Design the toothed wheel that carries and drives the track of a light classroom robot.

- Its axis is 25.2 mm above the floor. The track's hinge pins run 8 mm above the floor, are 2 mm thick and 9 mm apart.
- Between the track's side bars there is 4.4 mm. The bars reach 2.1 mm inside the line between pins, and out to 5 mm each side of the middle.
- The axle is a 3.3 mm square with 0.85 mm corner radii. It locates the wheel but can't carry torque.
- Drive comes from a gear on the inner side. Its hub end touches the wheel, and its face lies 1.7 mm further in. That face has four 4.2 mm holes, 90° apart on a 9.45 mm radius, which go right through the gear, 3.6 mm.
- Torque is up to 0.144 N m with the motor stalled, and the wheel carries 14 N.
- The wheel must slide off its axle for track changes.
- 8,000 a year, used indoors.

Twelve teeth at 9 mm pitch put the pins on a 17.4 mm radius, which matches the axle height. The tooth gaps are 1.2 mm in radius for the 2 mm pins. The teeth are 3.9 mm wide at the pins and taper to 2.4 mm at the tip, so they find the 4.4 mm gap even when the track has drifted.

Torque enters through two pegs on the inner face, opposite each other. At stall each carries 0.144 / (2 × 0.00945) = 7.6 N, little for a 3.5 mm square peg. They stand on posts 1.7 mm long, which reach the gear's set-back face. The square bore has at least 0.12 mm of clearance, so the wheel slides off.

ABS, injection moulded, is cheap and stiff enough here. A 2 mm web joins the hub to a rim 9 mm wide and 29 mm across, which passes 0.2 mm inside the track's bars. Bosses and rim are drafted by 1°, with 0.7 mm fillets at their roots. The gate sits on a peg's end, which lies free in the gear.

The part in CadQuery (millimetres):

```python
"""Sprocket. A tooth points along +x, and the pegs along -z."""

import cadquery as cq
from math import cos, pi, radians, sin, tan

DRAFT = 0.6
ROOT_FILLET = 0.7
LEAD_IN = 0.3
PITCH = 6.3
HOLE = 4.2
RING_WALL = 1.1
RIM = 1.1
PEG = HOLE + 0.08  # across its four narrow corners, which grip as crush ribs; moulds for toy bricks hold 0.02
PEG_FLATS = 3.5
PEG_LENGTH = 3.1
LINK_PITCH = 9
LINK_PIN = 2  # moulded across the bars; the sprockets pull on its middle, and its ends are the studs of the hinge
SPROCKET_TEETH = 12
SPROCKET_STEP = 360 / SPROCKET_TEETH
SPROCKET_PITCH_R = LINK_PITCH / 2 / sin(pi / SPROCKET_TEETH)
SPROCKET_TIP_R = 20.5
SPROCKET_TOOTH_WIDTH, SPROCKET_TIP_WIDTH = 3.9, 2.4  # the teeth taper from the pitch circle
SPROCKET_RIM = 29
SPROCKET_WIDTH = 9
SPROCKET_BOSSES = 6
SPROCKET_PEGS = 2  # on its inner face; pressed into its gear, so that no torque passes through the axle
BOSS_CIRCLE = 1.5 * PITCH
SPROCKET_DRAFT = 1
WHEEL_WALL = 1.35
WHEEL_WEB = 2
HUB = 7
AXLE_FLATS, AXLE_CORNER = 3.3, 0.85  # its square length, under the sprocket
AXLE_SLIP = 0.12
AXLE_GEAR_FACE = 3.6
AXLE_GEAR_HUB, AXLE_GEAR_BACK = 5.6, 0.3  # the hub stands out toward the sprocket, which keeps the teeth clear of the links
SPROCKET_POST = AXLE_GEAR_HUB - AXLE_GEAR_BACK - AXLE_GEAR_FACE  # under each peg, out to the gear's face


def polar(r, angle, about=(0, 0)):
    return (about[0] + r * cos(radians(angle)), about[1] + r * sin(radians(angle)))


def drafted(r, length):
    """A radius after that length of draft."""
    return r + length * tan(radians(DRAFT))


def peg():
    """A square peg with round corners, along +x from its post's face at x = 0."""
    section, tip = (
        cq.Sketch().circle((PEG - less) / 2).rect(PEG_FLATS - less, PEG_FLATS - less, mode="i")
        for less in (0, 2 * LEAD_IN)
    )
    straight = PEG_LENGTH - 2 * LEAD_IN
    lead_in = (
        cq.Workplane("YZ", origin=(straight, 0, 0))
        .placeSketch(section, tip.moved(cq.Location(cq.Vector(0, 0, 2 * LEAD_IN))))
        .loft(ruled=True)
    )
    return (
        cq.Workplane("YZ", origin=(-RIM / 2, 0, 0))
        .placeSketch(section)
        .extrude(straight + RIM / 2)
        .union(lead_in)
    )


def axle_section(more=0.0):
    """The axle's square with round corners, made wider by that much more."""
    return (
        cq.Sketch()
        .rect(AXLE_FLATS + more, AXLE_FLATS + more)
        .vertices()
        .fillet(AXLE_CORNER + more / 2)
        .reset()
    )


def web_boss(r):
    """A boss on the sprocket's web, with a fillet round its root."""
    return (
        cq.Workplane()
        .circle(r + 2 * ROOT_FILLET)
        .extrude(WHEEL_WEB / 2)
        .union(cq.Solid.makeCone(r, r - SPROCKET_WIDTH / 2 * tan(radians(SPROCKET_DRAFT)), SPROCKET_WIDTH / 2))
        .edges(cq.selectors.RadiusNthSelector(1))  # the smallest is round the boss's top
        .fillet(ROOT_FILLET)
    )


step, seat, land = SPROCKET_STEP, LINK_PIN / 2 + 0.2, 1.6
one_peg, post = peg().rotate((0, 0, 0), (0, 1, 0), 90), SPROCKET_POST
bore = [
    axle_section(AXLE_SLIP + more).moved(cq.Location(cq.Vector(0, 0, z)))
    for z, more in ((0, 0), (SPROCKET_WIDTH / 2 - LEAD_IN, 0.1), (SPROCKET_WIDTH / 2, 0.1 + LEAD_IN))
]
bosses = [polar(BOSS_CIRCLE, step / 2 + k * 360 / SPROCKET_BOSSES) for k in range(SPROCKET_BOSSES)]
hub, boss = web_boss(HUB / 2), web_boss(HOLE / 2 + RING_WALL)

outline = cq.Workplane().moveTo(*polar(SPROCKET_TIP_R, -land))
for k in range(SPROCKET_TEETH):
    gap = (k + 0.5) * step
    before, root, after = (polar(seat, gap + turn, polar(SPROCKET_PITCH_R, gap)) for turn in (-120, 180, 120))
    outline = (
        outline.lineTo(*polar(SPROCKET_TIP_R, k * step + land))
        .lineTo(*before)
        .threePointArc(root, after)
        .lineTo(*polar(SPROCKET_TIP_R, (k + 1) * step - land))
    )
part = outline.close().extrude(SPROCKET_TOOTH_WIDTH / 2)

# the teeth's taper
taper = (
    cq.Workplane("XZ")
    .polyline([
        (SPROCKET_PITCH_R, SPROCKET_TOOTH_WIDTH / 2),
        (SPROCKET_TIP_R + 0.1, SPROCKET_TIP_WIDTH / 2),
        (SPROCKET_TIP_R + 0.1, SPROCKET_TOOTH_WIDTH / 2),
    ])
    .close()
    .revolve(360, (0, 0, 0), (0, 1, 0))
)
# the web is thinner than the teeth
recess = (
    cq.Workplane(origin=(0, 0, WHEEL_WEB / 2))
    .circle(SPROCKET_RIM / 2 - WHEEL_WALL / 2)
    .extrude(SPROCKET_WIDTH / 2)
)
# rim
lean = SPROCKET_WIDTH / 2 * tan(radians(SPROCKET_DRAFT))
rim = (
    cq.Workplane("XZ")
    .polyline([
        (SPROCKET_RIM / 2 - WHEEL_WALL, 0),
        (SPROCKET_RIM / 2, 0),
        (SPROCKET_RIM / 2 - lean, SPROCKET_WIDTH / 2),
        (SPROCKET_RIM / 2 - WHEEL_WALL + lean, SPROCKET_WIDTH / 2),
    ])
    .close()
    .revolve(360, (0, 0, 0), (0, 1, 0))
)
part = part.cut(taper).cut(recess).union(rim)
part = (
    part.edges("%CIRCLE")
    .filter(
        lambda e: SPROCKET_RIM / 2 - WHEEL_WALL < e.radius() < SPROCKET_RIM / 2
        and e.Center().z < SPROCKET_WIDTH / 4
    )  # the rim's roots, on the web and on the teeth
    .fillet(ROOT_FILLET)
)

part = part.union(hub)
hole = cq.Workplane(obj=cq.Solid.makeCone(HOLE / 2 - 0.07, HOLE / 2, SPROCKET_WIDTH / 2))
for x, y in bosses:
    part = part.union(boss.translate((x, y, 0))).cut(hole.translate((x, y, 0)))
part = part.cut(cq.Workplane().placeSketch(*bore).loft(ruled=True))
part = part.union(part.mirror("XY"))

foot = HOLE / 2 + RING_WALL - SPROCKET_WIDTH / 2 * tan(radians(SPROCKET_DRAFT))
for x, y in bosses[::SPROCKET_BOSSES // SPROCKET_PEGS]:  # these bosses run on to the gear's face, and are bored from outside
    face = cq.Vector(x, y, -SPROCKET_WIDTH / 2)
    end = face - cq.Vector(0, 0, post)
    part = (
        part.union(cq.Solid.makeCone(drafted(foot, -post), foot, post, end))
        .union(cq.Solid.makeCylinder(HOLE / 2 + RING_WALL / 2, SPROCKET_WIDTH / 2, face))
        .cut(cq.Solid.makeCone(HOLE / 2 - 0.14, HOLE / 2 - 0.07, SPROCKET_WIDTH / 2, face))
        .union(one_peg.translate(end))
    )

result = part
```
